This link joins a welding robot's shoulder to its elbow, 590 mm apart. Datum: shoulder axis and hub face; x forward, z toward the elbow, depth behind the face.

- Shoulder reducer: spigot 160 x 20, sixteen M6 on 172, 33 deep on its axis.
- Elbow reducer, same side, face 70 deep: spigot 124 x 19, sixteen M6 on 135, 31 deep.
- Both run in grease, with M10 drain plugs on their axes. An O-ring of 2 mm cord, bore 150 at the shoulder and 114 at the elbow, seals the end of each spigot.
- Peak torque: 1,500 Nm at the shoulder, 500 at the elbow.
- Stop pin 22 at x 66.5, z 95, seated 48; pin 18 at x −25.4, z 501.6, seated 38. Each needs 20 mm of free length below its face to bend. Each has a groove for a set screw, 9 wide and 1 deep, with its middle 12 above the pin's foot. Estimated blows: 36 and 15 kN.
- Conduit bracket: 132 deep; two M6 at x 6, z 188 and 212.
- 5 mm gauge notches: hub front, head rear.
- 400 a year, painted, amid spatter.

Stop blows of 36 kN and the need for stiffness point to ductile iron. At 400 a year it is sand cast, then stress relieved and milled.

Both reducers sit on the same side, so I make the arm a channel that opens that way. Its pockets draw toward the parting, and both seats are milled in one holding, which keeps the axes parallel. The walls start at about 8 mm. Three cross ribs at 254, 340 and 425 mm, about 8 thick at their open edges, tie them together and stop the open section from spreading; R5 blends ease their roots.

Behind each reducer is a 36 mm pocket, which clears the 33 and 31 mm asked for. Its 12 mm floor holds the drain's thread. The pins stand in wells of 33 and 28 mm, so they have at least 5 mm all round in which to bend. A set screw from the side keeps each pin in. The head's milled face runs out in an R50 hollow, without a step.

CAD program (CadQuery, mm):

```python
"""Lower arm. J2 is the shoulder, J3 the elbow. The origin is on the shoulder axis; the hub face lies at y = -86, and depth runs from it toward -y."""

from math import acos, atan2, cos, degrees, dist, hypot, pi, radians, sin, tan
import cadquery as cq

ARM_LENGTH = 590  # J2 to J3
IRON_STOCK = 3
DRAFT, POCKET_DRAFT = 1, 2  # degrees, away from the mould's parting. Cores form the rooms, and the outside where it overhangs
LEAD_IN = 0.5
DRILL_POINT = 140
RING_DEPTH = 1.5
RING_WIDTH = 2.8
TAP_DRILL = {6: 5, 8: 6.8, 10: 8.5}
WAYS = {"+X": (1, 0, 0), "-X": (-1, 0, 0), "+Y": (0, 1, 0), "-Y": (0, -1, 0)}
CENTRE = (0, 0)


def polar(radius, angle, at=CENTRE):
    return at[0] + radius * cos(radians(angle)), at[1] + radius * sin(radians(angle))


def bolt_circle(d, count, start=0, at=CENTRE):
    return [polar(d / 2, start + 360 * k / count, at) for k in range(count)]


def corners(width, height, at=CENTRE):
    return [(at[0] + i * width / 2, at[1] + j * height / 2) for i, j in ((1, -1), (1, 1), (-1, 1), (-1, -1))]


def disc(d, at=CENTRE):
    return ((*at, d / 2),)


def oblong(width, height, radius, at=CENTRE):
    return tuple((*p, radius) for p in corners(width - 2 * radius, height - 2 * radius, at))


def rounded(*points):
    """The outline of a counter-clockwise polygon whose corners (a, b, radius) are rounded."""
    circles = []
    for before, (a, b, r), after in zip(points[-1:] + points[:-1], points, points[1:] + points[:1]):
        came, goes = atan2(b - before[1], a - before[0]), atan2(after[1] - b, after[0] - a)
        turn = (goes - came + pi) % (2 * pi) - pi
        r = r if turn > 0 else -r
        circles.append((*polar(r / cos(turn / 2), degrees(came + turn / 2) + 90, (a, b)), r))
    return tuple(circles)


def inset(outline, wall):
    return tuple((a, b, r - wall) for a, b, r in outline)


def profile(plane, outline):
    """The wire of an outline: arcs of its circles, counter-clockwise, and the tangents between them. A negative radius is hollow."""
    if len(outline) == 1:
        a, b, r = outline[0]
        return plane.moveTo(a, b).circle(r)
    tangents = []
    for p, q in zip(outline, outline[1:] + outline[:1]):
        normal = degrees(atan2(q[1] - p[1], q[0] - p[0]) - acos((p[2] - q[2]) / hypot(q[0] - p[0], q[1] - p[1])))
        tangents.append((polar(p[2], normal, p), polar(q[2], normal, q)))
    wire = plane.moveTo(*tangents[0][0])
    for (_, end), (following, _) in zip(tangents, tangents[1:] + tangents[:1]):
        wire = wire.lineTo(*end)
        if dist(end, following) > 1e-6:
            wire = wire.tangentArcPoint(following, relative=False)
    return wire.close()


def pad(outline, axis, start, end, draft=0):
    """Extrudes an outline along the X or Y axis."""
    if axis == "X":
        return profile(cq.Workplane("YZ", origin=(start, 0, 0)), outline).extrude(end - start, taper=draft)
    return profile(cq.Workplane("XZ", origin=(0, start, 0)), outline).extrude(start - end, taper=draft)


def lean(height):
    """How far a drafted wall stands back at a height."""
    return height * tan(radians(DRAFT))


def turned(*points):
    """The solid of a half section (radius, z) about the z axis."""
    return cq.Workplane("XZ").polyline(points).close().revolve(360, (0, 0, 0), (0, 1, 0)).val()


def facing(way, place):
    """A place on a face, with z along the way that the face looks."""
    return cq.Location(cq.Plane(origin=place, normal=WAYS[way]))


def bore(level, at, d, depth, fit=False):
    """A bore in a face that looks to +Y. A fit is H7, with a lead-in."""
    mouth = [(d / 2 + LEAD_IN, 0), (d / 2, -LEAD_IN)] if fit else [(d / 2, 0)]
    return turned((0, 0), *mouth, (d / 2, -depth), (0, -depth)).moved(facing("+Y", (at[0], level, at[1])))


def tapped(way, places, size, depth, through=False, sink=None):
    """Tapped holes with the drill's point. sink: (d, depth)"""
    d = TAP_DRILL[size]
    full = depth + (0.5 if through else 3 * (size - d))
    wall = [(sink[0] / 2, 0), (sink[0] / 2, -sink[1]), (size / 2, -sink[1])] if sink else [(size / 2, 0)]
    wall += [(size / 2, -full)] if through else [(size / 2, -depth), (d / 2, -depth), (d / 2, -full)]
    hole = turned((0, 0), *wall, (0, -full - d / 2 / tan(radians(DRILL_POINT / 2))))
    return cq.Compound.makeCompound([hole.moved(facing(way, place)) for place in places])


ZERO_MARK, ZERO_MARK_L = 5, 6


def zero_mark(face, floor, angle, at=CENTRE):
    """A notch in a rim, down to the radius floor. A gauge blade drops into the notches of both links when the joint stands at zero."""
    outline = tuple((*polar(floor + out, angle, at), ZERO_MARK / 2) for out in (ZERO_MARK / 2, 2 * ZERO_MARK))
    return pad(outline, "Y", face - ZERO_MARK_L, face + 1)


class Cycloid:
    def __init__(self, flange, body, carrier, case, flange_z, pcd, motor_gap):
        self.flange, self.body, self.carrier = flange, body, carrier
        self.case, self.flange_z = case, flange_z
        self.pcd, self.motor_gap = pcd, motor_gap


CASE_SCREW = 6
CASE_SCREWS = 16
CASE_POCKET = 36
LARGE = Cycloid(183, 160, 140, (8, 62), (20, 42), 172, 40)  # cycloidal reducer size 60, ratio 121, 600 Nm
SMALL = Cycloid(145, 124, 105, (7, 57), (18, 38), 135, 30)  # cycloidal reducer size 25, ratio 105, 245 Nm


def case_screws(r, at=CENTRE):
    return bolt_circle(r.pcd, CASE_SCREWS, 0, at)


def case_ring(r):
    return r.body - 10


def case_seat(r, face, at):
    """The pocket and the tapped circle that take a reducer's case."""
    deep = r.case[1] - r.flange_z[1]
    return [
        bore(face, at, r.body, deep + 0.1, fit=True),  # case pilot
        bore(face - (deep + 0.1), at, case_ring(r) + 2 * RING_WIDTH, RING_DEPTH - 0.1),  # case O-ring
        bore(face - (deep + RING_DEPTH), at, r.carrier + 6, CASE_POCKET - deep - RING_DEPTH),  # gear room
        tapped("+Y", [(x, face, z) for x, z in case_screws(r, at)], CASE_SCREW, 17),
        tapped("+Y", [(at[0], face - CASE_POCKET, at[1])], PLUG_THREAD, POCKET_FLOOR, through=True)]  # drain


PLUG_THREAD, POCKET_FLOOR = 10, 12
PEG_SCREW = 8
PEG_BOSS = 50


class Pin:
    def __init__(self, d, seat, well):
        self.d, self.seat, self.well = d, seat, well


STOP_PIN, SMALL_STOP_PIN, PIN_FREE = Pin(22, 48, 33), Pin(18, 38, 28), 20
PIN_GROOVE = 12
PIN_GROOVE_DEPTH = 1


def pin_seat(face, at, p=STOP_PIN):
    return [bore(face, at, p.well, PIN_FREE), bore(face - PIN_FREE, at, p.d, p.seat, fit=True)]


def groove_level(p):
    """How far a pin's groove lies under the face."""
    return PIN_FREE + p.seat - PIN_GROOVE


def groove_radius(p):
    return p.d / 2 - PIN_GROOVE_DEPTH


J2_MOTOR_Y = -4
J2_CARRIER_Y = J2_MOTOR_Y - LARGE.motor_gap
J2_CASE_Y = J2_CARRIER_Y - LARGE.flange_z[1]
J2_BUFFER_R = 116
J2_BUFFER_ANGLE = 55
J3_MOTOR_Y = -88
J3_CARRIER_Y = J3_MOTOR_Y - SMALL.motor_gap
J3_CASE_Y = J3_CARRIER_Y - SMALL.flange_z[1]
ARM_HEAD = (0, ARM_LENGTH)
ARM_SIDE = ((0, 0, 98), (310, 235, -250), (148, 466, -90), (*ARM_HEAD, 91), (-136, 454, -90), (-296, 235, -250))
ARM_BACK = [(-168, -110), (-182, 0), (-203, 140), (-221, 290), (-226, 430), (-219, 590), (-209, 700)]  # the bowed outer face, (y, z)
ARM_WALL, RIB, RIB_BLEND, RIBS = 8, 8, 5, (254, 340, 425)
POCKET_ENDS = ((-53, 101, 13), (60.5, 101, 13)), ((27, 457, 22), (-15, 457, 22))  # round corners lead the walls into hub and head
J2_BUFFER = polar(J2_BUFFER_R, J2_BUFFER_ANGLE)
# From the side, into the groove of the pin
J2_PIN_SCREW = tapped("+X", [(J2_BUFFER[0] + PEG_BOSS / 2 + 1, J2_CASE_Y - groove_level(STOP_PIN), J2_BUFFER[1])],
                      PEG_SCREW, PEG_BOSS / 2 + 1 - groove_radius(STOP_PIN), through=True)
J3_BUFFER_R, J3_BUFFER_ANGLE = 92, 254
J3_BUFFER = polar(J3_BUFFER_R, J3_BUFFER_ANGLE, ARM_HEAD)
J3_PIN_WALL, J3_PIN_SINK = 36, (10, 10)  # from the pin's axis to the slanted rear wall, and the set screw's counterbore in it
J3_PIN_SCREW = tapped("-X", [(J3_BUFFER[0] - J3_PIN_WALL, J3_CASE_Y - groove_level(SMALL_STOP_PIN), J3_BUFFER[1])],
                      PEG_SCREW, J3_PIN_WALL - groove_radius(SMALL_STOP_PIN), through=True, sink=J3_PIN_SINK)
BRACKET_Y, BRACKET_Z, BRACKET_SCREWS = -218, 200, [(6, 188), (6, 212)]
ARM_PARTING, ARM_SPREAD = J2_CASE_Y + IRON_STOCK, 1.2  # the outline is so much wider at the parting than at the head
LIP_DIP, LIP_DIP_R = (J3_CASE_Y - 2, 466), 50  # the head's milled face runs out in it without a step
ARM_LIPS = [(J3_CASE_Y + IRON_STOCK, ARM_BACK[-1][1]), (J3_CASE_Y + IRON_STOCK, 490), LIP_DIP, (-146, 425), (-142, 340), (-133, 254), (-112, 180), (ARM_PARTING, 116)]
ARM_LUG, ARM_LUG_Y = rounded((-78, 470, 7), (-40, 448, 0), (-40, 496, 0)), (-190, -206)


def arm_bow(wall):
    """The arm as seen from the front, less a wall on its outer face."""
    return (
        cq.Workplane("YZ", origin=(-120, 0, 0))
        .spline([(y + wall, z) for y, z in ARM_BACK])
        .lineTo(-70, ARM_BACK[-1][1])
        .lineTo(-70, ARM_BACK[0][1])
        .close()
        .extrude(240)
    )


def arm_pocket():
    """Its outline at the parting, along the waist from the hub's corners to the head's."""
    (hub, head), (_, front, *_, rear) = POCKET_ENDS, inset(ARM_SIDE, ARM_WALL - ARM_SPREAD)
    return *hub, front, *head, rear


def arm_shell(outline, wall, edge):
    shell = arm_bow(wall).intersect(pad(outline, "Y", ARM_PARTING, -240, DRAFT))
    return shell.faces("<Y").edges().fillet(edge)


def arm_body():
    """Parted at the hub's face."""
    lugs = pad(rounded((-250, 300, 7), (-208, 258, 0), (-208, 349, 0)), "X", 25, 45)
    boss = pad(disc(PEG_BOSS, J2_BUFFER), "Y", ARM_PARTING, J2_CASE_Y - PIN_FREE - STOP_PIN.seat - 12, DRAFT)
    body = (
        arm_shell(inset(ARM_SIDE, -ARM_SPREAD), 0, 16)
        .union(lugs.intersect(pad(oblong(15, 120, 0, (35, 300)), "Y", -200, -255, DRAFT)))  # clamping lugs
        .union(pad(ARM_LUG, "Y", *ARM_LUG_Y, DRAFT))
        .union(pad(oblong(44, 48, 8, (0, BRACKET_Z)), "Y", -196, BRACKET_Y, DRAFT))
        .union(boss.faces("<Y").edges().fillet(12))
    )
    for r, at, face in ((LARGE, CENTRE, J2_CASE_Y), (SMALL, ARM_HEAD, J3_CASE_Y)):
        dish = pad(disc(r.flange - 14, at), "Y", face - CASE_POCKET - POCKET_FLOOR, -240, -POCKET_DRAFT)
        body = body.cut(dish.faces(">Y").edges().fillet(10))  # dished
    return body


def on_flank(edge, z):
    """Whether an edge lies on a flank of the rib at z, away from the parting."""
    points = [edge.positionAt(t) for t in (0, 0.4, 1)]
    return any(p.y < ARM_PARTING - 0.01 for p in points) and all(
        abs(abs(p.z - z) - (RIB / 2 - lean(60) + lean(ARM_PARTING - p.y))) < 0.01 for p in points)


def arm_room():
    """The pockets between the ribs, the reducers' pockets, and the step from the parting to the lips."""
    step = rounded(*[(*at, LIP_DIP_R * (at == LIP_DIP)) for at in (*ARM_LIPS, (ARM_PARTING, ARM_BACK[-1][1]))])
    room = arm_shell(arm_pocket(), ARM_WALL, 7)
    for z in RIBS:
        room = room.cut(pad(oblong(400, RIB - 2 * lean(60), 0, (0, z)), "Y", ARM_PARTING, -240, -DRAFT))
        room = room.edges().filter(lambda e: on_flank(e, z)).fillet(RIB_BLEND)
    for wall in (disc(198), disc(PEG_BOSS - 1, J2_BUFFER)):
        room = room.cut(pad(wall, "Y", ARM_PARTING, -240, -DRAFT))
    room = room.union(pad(step, "X", -120, 120).intersect(pad(inset(ARM_SIDE, -9), "Y", ARM_PARTING, -240, DRAFT)))
    for r, at, face in ((LARGE, CENTRE, J2_CASE_Y), (SMALL, ARM_HEAD, J3_CASE_Y)):
        pocket = pad(disc(r.carrier, at), "Y", face + IRON_STOCK, face - CASE_POCKET + IRON_STOCK, DRAFT)
        room = room.union(pocket.faces("<Y").edges().fillet(5))
    return room


ARM_CUTS = [
    pad(oblong(210, 232, 0, (0, 12)), "Y", J2_CASE_Y, J2_CASE_Y + IRON_STOCK),  # hub face
    pad(oblong(196, 222, 0, (0, ARM_LENGTH - 13)), "Y", J3_CASE_Y, J3_CASE_Y + IRON_STOCK + 3),  # head face
    *case_seat(LARGE, J2_CASE_Y, CENTRE),
    *case_seat(SMALL, J3_CASE_Y, ARM_HEAD),
    *pin_seat(J2_CASE_Y, J2_BUFFER), J2_PIN_SCREW,
    *pin_seat(J3_CASE_Y, J3_BUFFER, SMALL_STOP_PIN), J3_PIN_SCREW,
    zero_mark(J2_CASE_Y, 93, 0),
    zero_mark(J3_CASE_Y, 86, 180, ARM_HEAD),
    tapped("-Y", [(x, BRACKET_Y, z) for x, z in BRACKET_SCREWS], 6, 18, through=True)]

arm = arm_body().cut(arm_room())
for tool in ARM_CUTS:
    arm = arm.cut(tool, clean=False)

result = arm
```
